Design a guard for the cable harness that climbs the outside of a welding robot's arm. It keeps off spatter and knocks between two saddles. One per robot, 300 a year.

Datum: centre of the lower saddle's top face, with the harness running upward.
- Harness: Ø38, entering and leaving lengthwise at both ends.
- Saddles: 64 mm wide, 20 mm along the harness; the second is 300 mm above the first. Their tops are level. Each stands on a raised pad of the arm, 41 mm behind its top and at most 66 mm wide.
- Each saddle is held by two M6 screws, 25 mm either side of the centre line, whose length can still be chosen.
- The arm's painted face falls away: it lies 43 mm behind the saddle tops at the lower end and 61 mm at the upper end. The guard must not rub on it.
- The arm swings fast, so the guard should be light.

A channel does this with one sheet: a flat back on the saddle tops and two sides bent toward the arm, with both ends open for the harness. The saddles' own four M6 screws hold it, so it needs only four 6.6 mm holes.

I take 2 mm aluminium 5052-H32, which is light and bends to a 2 mm inside radius without cracking. The inside is 70 mm wide, 3 mm clear of the saddles on each side and at least 2 mm clear of their pads. It is 336 mm long, so it runs 18 mm past each saddle's centre.

The arm's face is not parallel to the saddle tops, so parallel sides would either touch at the bottom or gape at the top. The laser cuts them on a slant: they reach 39 mm behind the saddle tops at the lower end and 55 mm at the upper. That keeps them at least 4 mm off that face all along. White paint finishes it.

The model, in build123d:

```python
"""Harness cover. A channel on the two saddles of the lower arm, whose sides follow the arm's face.
The brief's datum, the centre of the lower saddle's top face, is at (-30, 300, 2) here; y runs up the harness and z toward the arm."""

import math
from typing import NamedTuple
from build123d import *

class Holes(NamedTuple):
    """Like holes in a face that looks along way. Places are (y, z) on an X face, (x, z) on a Y face and (x, y) on a Z face."""
    way: str
    level: float
    at: list
    d: float
    depth: float
    kind: str = "through"  # through, blind, flat, tap, tap through, ream, ream through
    sink: tuple = ()  # counterbore: diameter, depth
    drilled: float = 0  # where the drill goes on past a thread


class Bore(NamedTuple):
    """A stepped seat. Each step is (diameter, depth), with a third number, the lead-in chamfer of its mouth, where it is a fit."""
    way: str
    level: float
    at: tuple
    steps: tuple


class Flange(NamedTuple):
    """A flange on the edge from start to end of a sheet that lies to the left of it. Its outline is (along the edge, out from the bend)."""
    start: tuple
    end: tuple
    angle: float
    outline: list
    holes: tuple = ()


class Saddle(NamedTuple):
    """It presses a bundle, along x, on the face that it stands on."""
    size: tuple  # across the bundle, along it, high
    way: tuple  # wide, high
    screw: int
    pitch: float

    def screws(self):
        return [(0, -self.pitch / 2), (0, self.pitch / 2)]


def oblong(a0, a1, b0, b1, radius=0):
    return [(a0, b0, radius), (a1, b0, radius), (a1, b1, radius), (a0, b1, radius)]


WAYS = {"+X": (1, 0, 0), "-X": (-1, 0, 0), "+Y": (0, 1, 0), "-Y": (0, -1, 0), "+Z": (0, 0, 1), "-Z": (0, 0, -1)}
PITCH = {3: 0.5, 4: 0.7, 5: 0.8, 6: 1, 8: 1.25, 10: 1.5, 12: 1.75, 16: 2, 30: 2}
TAP_DRILL = {3: 2.5, 4: 3.3, 5: 4.2, 6: 5, 8: 6.8, 10: 8.5, 12: 10.2, 16: 14}
CLEAR = {3: 3.4, 4: 4.5, 5: 5.5, 6: 6.6, 8: 9, 10: 11, 12: 13.5, 16: 18, 24: 26}
AXIS = (0, 0)
TRUNK_D = 38
HARNESS_SADDLE = Saddle((64, 20, 41), (TRUNK_D, TRUNK_D), 6, 50)
SADDLE_SCREWS = HARNESS_SADDLE.screws()
HARNESS_Y, ARM_PAD_X, ARM_SADDLES = -30, -182, (300, 600)  # the harness climbs the outer face
SADDLE_TAPS = Holes("-X", ARM_PAD_X, [(HARNESS_Y + across, z) for z in ARM_SADDLES for _, across in SADDLE_SCREWS], 6, 14, "tap")
GUARD_T, GUARD_HALF, GUARD_OVER, GUARD_DEEP = 2, 35, 18, (37, 53)  # the cover over the harness


def spot(way, level, at=AXIS):
    return {"X": (level, at[0], at[1]), "Y": (at[0], level, at[1]), "Z": (at[0], at[1], level)}[way[1]]


def facing(way, level, at=AXIS):
    """The plane at that place whose z looks along way."""
    return Plane(spot(way, level, at), x_dir=(0, 1, 0) if way[1] == "X" else (1, 0, 0), z_dir=WAYS[way])


def shape(way, level, corners):
    """A flat outline that looks along way; a third number rounds a corner."""
    points, turns = [Vector(spot(way, level, c)) for c in corners], []
    for k, (p, c) in enumerate(zip(points, corners)):
        if len(c) > 2 and c[2]:
            a, b = (points[k - 1] - p).normalized(), (points[(k + 1) % len(points)] - p).normalized()
            half = math.acos(a.dot(b)) / 2
            turns.append((p + a * (c[2] / math.tan(half)), p + (a + b).normalized() * (c[2] / math.sin(half) - c[2]), p + b * (c[2] / math.tan(half))))
        else:
            turns.append((p,))
    edges = []
    for turn, after in zip(turns, turns[1:] + turns[:1]):
        if len(turn) > 1:
            edges.append(Edge.make_three_point_arc(*turn))
        if (after[0] - turn[-1]).length > 1e-6:
            edges.append(Edge.make_line(turn[-1], after[0]))
    face = Face(Wire(edges))
    return face if face.normal_at().dot(Vector(WAYS[way])) > 0 else -face


def half_section(points):
    """(radius, z) corners, to revolve about z."""
    return shape("+Y", 0, points)


def spun(points, way="+Z", level=0, at=AXIS):
    """A round body from (radius, height) corners, heights along way."""
    return facing(way, level, at).location * Solid.revolve(half_section(points), 360, Axis.Z)


def rod(way, level, d, length, at=AXIS):
    return Solid.make_cylinder(d / 2, length, facing(way, level, at))


def drill_depth(holes):
    if holes.kind == "tap":
        return holes.drilled or holes.depth + 3 * PITCH[holes.d]
    return holes.depth + (1 + 0.3 * holes.d) * (holes.kind == "ream")


def cutters(feature):
    """What a Holes or a Bore takes away."""
    if isinstance(feature, Bore):
        points, top = [(0, 0)], 0
        for d, depth, *lead in feature.steps:
            points += [(d / 2 + lead[0], -top), (d / 2, -top - lead[0])] if lead else [(d / 2, -top)]
            points, top = points + [(d / 2, -depth)], depth
        return [spun(points + [(0, -top)], feature.way, feature.level, feature.at)]
    r, end = feature.d / 2, drill_depth(feature)
    points = [(0, 0), (feature.sink[0] / 2, 0), (feature.sink[0] / 2, -feature.sink[1]), (r, -feature.sink[1])] if feature.sink else [(0, 0), (r, 0)]
    points += [(r, -feature.depth), *[(TAP_DRILL[feature.d] / 2, -z) for z in (feature.depth, end)]] if feature.kind == "tap" else [(r, -end)]
    tip = 0.6 * points[-1][0] * bool(feature.drilled)
    return [spun(points + [(0, -end - tip)], feature.way, feature.level, at) for at in feature.at]


def machine(*features):
    """Cuts seats and holes into the piece that is being built."""
    for feature in features:
        add(cutters(feature), mode=Mode.SUBTRACT)


def flange_plane(flange, t, r):
    """Where the flat part of a flange lies: x along its edge, y out from the bend, z through the sheet."""
    start, along = Vector(*flange.start), (Vector(*flange.end) - Vector(*flange.start)).normalized()
    hinge = Axis(start + Vector(0, 0, t + r if flange.angle > 0 else -r), -along)
    swing = Location(hinge.position) * Location((0, 0, 0), hinge.direction, flange.angle) * Location(-hinge.position)
    return hinge, swing * Plane(start + Vector(0, 0, t), x_dir=along, z_dir=(0, 0, -1)).location


def folded(corners, t, r, flanges):
    """A sheet on z = 0 with its flanges; a positive angle folds up."""
    with BuildPart() as sheet:
        extrude(shape("+Z", 0, corners), t)
        for flange in flanges:
            hinge, place = flange_plane(flange, t, r)
            edge = Face(Wire.make_polygon([(*flange.start, 0), (*flange.end, 0), (*flange.end, t), (*flange.start, t)]))
            revolve(edge, hinge if flange.angle > 0 else Axis(hinge.position, -hinge.direction), abs(flange.angle))
            extrude(place * shape("+Z", 0, flange.outline), t)
            for a, b, d in flange.holes:
                add(place * rod("+Z", 0, d, t, (a, b)), mode=Mode.SUBTRACT)
    return sheet.part


GUARD_OUTLINE = oblong(HARNESS_Y - GUARD_HALF + GUARD_T, HARNESS_Y + GUARD_HALF - GUARD_T, ARM_SADDLES[0] - GUARD_OVER, ARM_SADDLES[1] + GUARD_OVER)
GUARD_LONG = ARM_SADDLES[1] - ARM_SADDLES[0] + 2 * GUARD_OVER
GUARD_FLANGES = [Flange(GUARD_OUTLINE[k][:2], GUARD_OUTLINE[(k + 1) % 4][:2], 90, [(0, 0), (GUARD_LONG, 0), (GUARD_LONG, GUARD_DEEP[k == 1], 6), (0, GUARD_DEEP[k != 1], 6)]) for k in (1, 3)]

with BuildPart() as cover:
    add(folded(GUARD_OUTLINE, GUARD_T, GUARD_T, GUARD_FLANGES))
    machine(Holes("+Z", GUARD_T, SADDLE_TAPS.at, CLEAR[6], GUARD_T))

result = cover.part
```
